This is the cylinder of a pneumatic gripper, 600 a year, working at 0.6 MPa; heights run from its rear face and angles from the side that carries both G1/8 ports (ISO 16030). At the rear it takes a robot's 52 mm boss, 1.5 mm high, three M6 screws on a 64 mm circle at 60, 180 and 300°, 4 mm pins on that circle at 140 and 320°, and a 40 mm sealed cap seated at 10.2 mm, whose 1.75 mm circlip at 4 mm bears 1.1 kN. A 50 mm piston seal, fitted from the front, works between 18 and 33 mm; at 52 mm a front wall enters 6 mm with a 51.4 mm sealed spigot, held by three M6 screws on a 61 mm circle at 60, 180 and 300° and a 4 mm dowel at radius 32 mm and 120°, while two opposite sides take switches in grooves 5 mm wide at the mouth, 6.4 mm inside and 5 mm deep.

The undercut switch grooves run the full length, so I saw the body from a 6063 profile that already has them and the flats. With 68 mm across the side flats, 4 mm of wall remains between groove and bore.

A G1/8 port is 10.6 mm deep and would break into the bore. The bore therefore starts at 15.5 mm, above a thick rear wall with a 38 mm opening, and the rear port sits in that wall at 9.5 mm. A 2 mm passage enters above the cap's seal.

The front port, at 41.5 mm, opens into a mouth widened to 51.5 mm, so the piston seal passes it untouched and meets a 20° cone before the bore. Similar bevels lead the cap's O-ring past the circlip groove. The dowel hole is a radial slot, which leaves centring to the spigot. The bore is fine-bored and hard anodised for the seal.

The part in CadQuery (millimetres):

```python
"""Body."""

import math
import cadquery as cq

JAWS = 3
BETWEEN = 180 / JAWS  # screws stand midway between the jaws
EDGE = 0.3
SEAL_LEAD, SEAL_SLOPE = 1.5, 20  # length and angle of the bevels that seals pass
DRILL_POINT = 140
TAP_DRILL = {3: 2.5, 4: 3.3, 5: 4.2, 6: 5, 8: 6.8}
PITCH = {3: 0.5, 4: 0.7, 5: 0.8, 6: 1, 8: 1.25}
DOWEL_R = 32
DOWEL_ANGLE = 120
DOWEL_SLIP, DOWEL_SLOT, DOWEL_DEPTH = 4.04, 5, 7  # radial slots in body and head leave the centring to the spigots
REAM_STOCK, REAM_RUN = 0.2, 0.6  # a pilot hole is so much narrower and deeper
BORE = 50
BODY_D, BODY_H, BODY_FLATS, PORT_FLAT = 76, 52, 68, 34.5
SWITCH_MOUTH, SWITCH_LIP, SWITCH_ROUND = 5, 0.8, 0.4
SWITCH_W, SWITCH_DEPTH, SWITCH_R = 6.4, 5, 0.5  # inside of the switch grooves
PORT_Z = (9.5, 41.5)
PORT_D, PORT_PITCH, PORT_DRILL, PORT_MOUTH = 9.728, 0.907, 8.8, 10.2  # G1/8, ISO 228
PORT_THREAD, TAP_LEAD = 7.4, 2  # full thread that ISO 16030 asks, and the pitches that the tap's tip goes beyond it
PORT_DEPTH = 10.6  # the tap needs this depth in the rear port, and runs right through the wall in the front one
PASSAGE_D, PASSAGE_Z = 2, 12  # from the rear port's flat floor; it is raised above the cap's O-ring
MOUTH_D, MOUTH_H = 51.5, 16  # seat of the flange, so wide and deep that the piston seal passes the front port untouched
REAR_H, REAR_D = 15.5, 38  # the bore ends at a thick rear wall, which holds the rear port
RECESS_D, RECESS_H = 52.06, 2  # centring recess, in the middle of 52 H9 once anodised
SEAT_D = 40  # seat of the cap
CLIP_GROOVE_D, CLIP_GROOVE_W, CLIP_T, CLIP_RIM = 42.5, 1.85, 1.75, 2  # DIN 472, 40 x 1.75; its rim is 2, not 3.8, and bears 1.1 kN
MOUNT_PCD, MOUNT_M, MOUNT_DEPTH = 64, 6, 12  # threads for the robot's adapter
LOCATE_D, LOCATE_DEPTH, LOCATE_SLOT, LOCATE_ANGLE = 4.02, 4, 5, 140  # 4 H9 hole and slot, left bare of the coat
TIE_PCD = 61
TIE_M = 6
TIE_THREAD = 12
CAP_RIM = 4.3
CAP_FLOAT = 0.15
CLIP_Z = RECESS_H + CLIP_RIM
CAP_Z = CLIP_Z + CLIP_T
SEAT_H = CAP_Z + CAP_RIM + CAP_FLOAT
SEAL_BEVEL = SEAL_LEAD * math.tan(math.radians(SEAL_SLOPE))
MOUTH_CONE = (MOUTH_D - BORE) / 2 / math.tan(math.radians(SEAL_SLOPE))
PORT_TAP = PORT_THREAD + TAP_LEAD * PORT_PITCH


def polar(radius, angle):
    return radius * math.cos(math.radians(angle)), radius * math.sin(math.radians(angle))


def between_jaws(pcd):
    return [polar(pcd / 2, BETWEEN + k * 360 / JAWS) for k in range(JAWS)]


def point_length(d):
    return d / 2 / math.tan(math.radians(DRILL_POINT / 2))


def drilled_depth(m, thread):
    """Full-diameter depth of the tap drill for a blind thread."""
    return thread + 2 * PITCH[m]


def turned(outline):
    """A solid revolved about z, from (diameter, z) corners."""
    return cq.Workplane("XZ").polyline([(d / 2, z) for d, z in outline]).close().revolve(360, (0, 0), (0, 1))


def groove(floor, rim, z, width):
    """A groove between two diameters, from z upward."""
    return turned([(floor, z), (rim, z), (rim, z + width), (floor, z + width)])


def tapped_hole(m, thread):
    """A blind thread below z = 0, with its chamfer and the tap drill's end."""
    core, depth = TAP_DRILL[m], drilled_depth(m, thread)
    return turned([(0, 0), (m + 2 * EDGE, 0), (m, -EDGE), (m, -thread), (core, -thread), (core, -depth), (0, -depth - point_length(core))])


def pin_hole(d, depth):
    """A blind reamed hole below z = 0, with its chamfer and the pilot drill's end."""
    pilot, end = round(d - REAM_STOCK, 1), depth + REAM_RUN
    return turned([(0, 0), (d + 2 * EDGE, 0), (d, -EDGE), (d, -depth), (pilot, -depth), (pilot, -end), (0, -end - point_length(pilot))])


def around(x, y, size):
    """Selects what is centred in a square column about (x, y)."""
    return cq.selectors.BoxSelector((x - size / 2, y - size / 2, -1), (x + size / 2, y + size / 2, BODY_H + 1))


def extrusion():
    """The extrusion: the port flat looks along +x, the switch grooves along y."""
    flats = cq.Workplane().box(2 * BODY_D, BODY_FLATS, BODY_H, centered=(False, True, False)).translate((PORT_FLAT - 2 * BODY_D, 0, 0))
    mouths = cq.Workplane().rarray(1, BODY_FLATS, 1, 2).rect(SWITCH_MOUTH, SWITCH_DEPTH).extrude(BODY_H)
    insides = (
        cq.Workplane()
        .rarray(1, BODY_FLATS - SWITCH_DEPTH - SWITCH_LIP, 1, 2)
        .rect(SWITCH_W, SWITCH_DEPTH - SWITCH_LIP)
        .extrude(BODY_H)
        .edges("|Z")
        .fillet(SWITCH_R)
    )
    return (
        cq.Workplane()
        .circle(BODY_D / 2)
        .extrude(BODY_H)
        .intersect(flats)
        .cut(mouths)
        .cut(insides)
        .edges("|Z")
        .filter(lambda e: abs(e.Center().x) < SWITCH_MOUTH and abs(e.Center().y) > BODY_FLATS / 2 - SWITCH_ROUND)
        .fillet(SWITCH_ROUND)
    )


port = turned([(0, 0), (PORT_MOUTH, 0), (PORT_D, (PORT_D - PORT_MOUTH) / 2), (PORT_D, -PORT_TAP), (PORT_DRILL, -PORT_TAP), (PORT_DRILL, -PORT_DEPTH), (0, -PORT_DEPTH)])
port = port.rotate((0, 0, 0), (0, 1, 0), 90)
tie_hole = tapped_hole(TIE_M, TIE_THREAD)
mount_hole = tapped_hole(MOUNT_M, MOUNT_DEPTH).rotate((0, 0, 0), (1, 0, 0), 180)
locating_hole = pin_hole(LOCATE_D, LOCATE_DEPTH).rotate((0, 0, 0), (1, 0, 0), 180)
clip_top, seat_lead = CLIP_Z + CLIP_GROOVE_W, SEAT_D + 2 * SEAL_BEVEL

bore = turned([(0, REAR_H), (BORE, REAR_H), (BORE, BODY_H - MOUTH_H - MOUTH_CONE), (MOUTH_D, BODY_H - MOUTH_H),
               (MOUTH_D, BODY_H - SEAL_LEAD), (MOUTH_D + 2 * SEAL_BEVEL, BODY_H), (0, BODY_H)])
# The cap's O-ring meets a bevel at the seat's mouth, and another as it leaves the circlip's groove
seat = turned([(0, 0), (RECESS_D + 2 * EDGE, 0), (RECESS_D, EDGE), (RECESS_D, RECESS_H), (seat_lead, RECESS_H), (SEAT_D, RECESS_H + SEAL_LEAD),
               (SEAT_D, clip_top), (seat_lead, clip_top), (SEAT_D, clip_top + SEAL_LEAD), (SEAT_D, SEAT_H),
               (REAR_D, SEAT_H), (REAR_D, REAR_H - EDGE), (REAR_D + 2 * EDGE, REAR_H), (0, REAR_H)])
body = extrusion().cut(bore).cut(seat).cut(groove(CLIP_GROOVE_D, REAR_D, CLIP_Z, CLIP_GROOVE_W))

for z in PORT_Z:
    body = body.cut(port.translate((PORT_FLAT, 0, z)))
body = body.cut(cq.Workplane("YZ", origin=(0, 0, PASSAGE_Z)).circle(PASSAGE_D / 2).extrude(PORT_FLAT))
# the front port opens into the mouth
body = body.cut(cq.Workplane("YZ", origin=(0, 0, PORT_Z[1])).circle(PORT_D / 2).extrude(PORT_FLAT))

for x, y in between_jaws(TIE_PCD):
    body = body.cut(tie_hole.translate((x, y, BODY_H)))
x, y = polar(DOWEL_R, DOWEL_ANGLE)
dowel_slot = cq.Workplane(origin=(x, y, BODY_H)).slot2D(DOWEL_SLOT, DOWEL_SLIP, DOWEL_ANGLE).extrude(-DOWEL_DEPTH)
body = body.cut(dowel_slot).faces(">Z").edges(around(x, y, DOWEL_SLOT)).chamfer(EDGE)

for x, y in between_jaws(MOUNT_PCD):
    body = body.cut(mount_hole.translate((x, y, 0)))
x, y = polar(MOUNT_PCD / 2, LOCATE_ANGLE)
body = body.cut(locating_hole.translate((x, y, 0)))
x, y = polar(MOUNT_PCD / 2, LOCATE_ANGLE + 180)
locating_slot = cq.Workplane(origin=(x, y, 0)).slot2D(LOCATE_SLOT, LOCATE_D, LOCATE_ANGLE).extrude(LOCATE_DEPTH)
body = body.cut(locating_slot).faces("<Z").edges(around(x, y, LOCATE_SLOT)).chamfer(EDGE)

result = body
```
